- Mates with a barrel tapped M1.6 × 0.35, 4.4 mm deep from its mouth. A narrower bore goes on to 6.6 mm, and another cable's 1.5 mm sleeve fills its last part.
- A 0.25 mm wire rope has to run right through this part, toward a forceps' joint. The rope's crimped sleeve, 1.0 mm across and 1.5 mm long, hangs on the inner end and must be free to turn.
- Turning the part in the barrel tightens the cable. It needs 2.2 mm of travel.
- A lock nut, M1.6 and 1.0 mm thick, sits between the barrel's mouth and whatever the spanner grips.
- The rope pulls with up to 18 N.
- Make 30 a year. They must not rust in storage or in sterilising gas.

The rope runs through the middle, so the screw is hollow, with a 0.6 mm hole. At the thread's core, about 1.17 mm, that leaves 0.79 mm², and 18 N gives 23 MPa.

The shank is 6 mm long. Fully tightened, the two sleeves meet when the tip is 3.6 mm in, and 2.4 mm stays outside for the 1.0 mm nut. Backed off by 2.2 mm, the tip is still 1.4 mm in. The last 0.9 mm under the head carries no thread, as run-out.

A 0.2 mm chamfer at the tip starts the thread and leaves a 1.2 mm end face, wide enough for the 1.0 mm sleeve to swivel on. The head is a 3 mm hexagon, 1.2 mm thick, straight from the bar. Where the rope leaves it, the hole is chamfered.

Stainless 303 turns and threads cleanly and is passivated. The hole is twelve diameters long, so it is drilled from both ends.

CAD program (CadQuery, mm):

```python
"""Tension screw. Hollow: the cable to the forceps' joint runs through it, and that cable's sleeve swivels on its tip."""

import math

import cadquery as cq

LEAD_IN = 0.08
THREAD_D = 1.6
HEX_AF = 3
ROPE_HOLE = 0.6
SCREW_L = 6
SCREW_HEAD_L = 1.2
SCREW_CHAMFER = 0.2


screw = (
    cq.Workplane("XY")
    .polygon(6, HEX_AF / math.cos(math.pi / 6))
    .extrude(SCREW_HEAD_L)
    .faces("<Z").workplane()
    .circle(THREAD_D / 2)
    .extrude(SCREW_L)
    .faces("<Z").edges().chamfer(SCREW_CHAMFER)
    .faces(">Z").workplane()
    .hole(ROPE_HOLE)
    .faces(">Z").edges("%CIRCLE").chamfer(LEAD_IN)
)

result = screw
```
